The pivot pins of a small gripper sit in cross holes that open on the front and back of an anodised aluminium housing. Each opening needs a plug that keeps dirt out and grease in.

- Holes: 4.00 mm at the back, 4.02 mm at the front, each with a 0.2 mm chamfer at the mouth. One plug must suit both.
- Depth free for the plug: 2.1 mm from the outer face. A screw or a shoulder lies beyond.
- The plug must not stand proud of the face.
- It goes in by thumb or a flat tool, holds itself, and comes out for service.
- No load; 5 to 60 °C; wiped clean.
- 12,000 a year, four to a gripper.

A rigid plug would need a closer hole than these two sizes allow, so the cap is soft: moulded TPU, which is also cheap at 12,000 a year.

The body is 4.06 mm across, a light squeeze in either hole. A ring round its middle rises to 4.3 mm and does the gripping, with 0.28 mm of interference in the larger hole. The ring is 0.8 mm wide and slopes both ways, so the cap can be pushed in and prised out. Its crest also gives the mould a parting line, and the gate there is out of sight.

The inner end tapers by 0.3 mm on the radius to find the hole. At 1.8 mm long, the cap can sit 0.2 mm below the face and still leave 0.1 mm behind it.

The part in build123d (millimetres):

```python
"""Cap."""

from build123d import *

LEAD_IN = 0.3
PIVOT_PIN = 4
CAP_D = PIVOT_PIN + 0.06
CAP_L, CAP_RING_D, CAP_RING_Z, CAP_RING_W = 1.8, 4.3, 1, 0.8  # the ring that grips the hole


def turned(profile):
    """The solid that a closed list of (radius, z) sweeps about Z."""
    with BuildPart() as part:
        with BuildSketch(Plane.XZ):
            with BuildLine():
                Polyline(*profile, close=True)
            make_face()
        revolve(axis=Axis.Z)
    return part.part


r = CAP_D / 2
with BuildPart() as cap:
    add(turned([(0, 0), (r - LEAD_IN, 0), (r, CAP_RING_Z - CAP_RING_W / 2), (CAP_RING_D / 2, CAP_RING_Z),
                (r, CAP_RING_Z + CAP_RING_W / 2), (r, CAP_L), (0, CAP_L)]))

result = cap.part
```
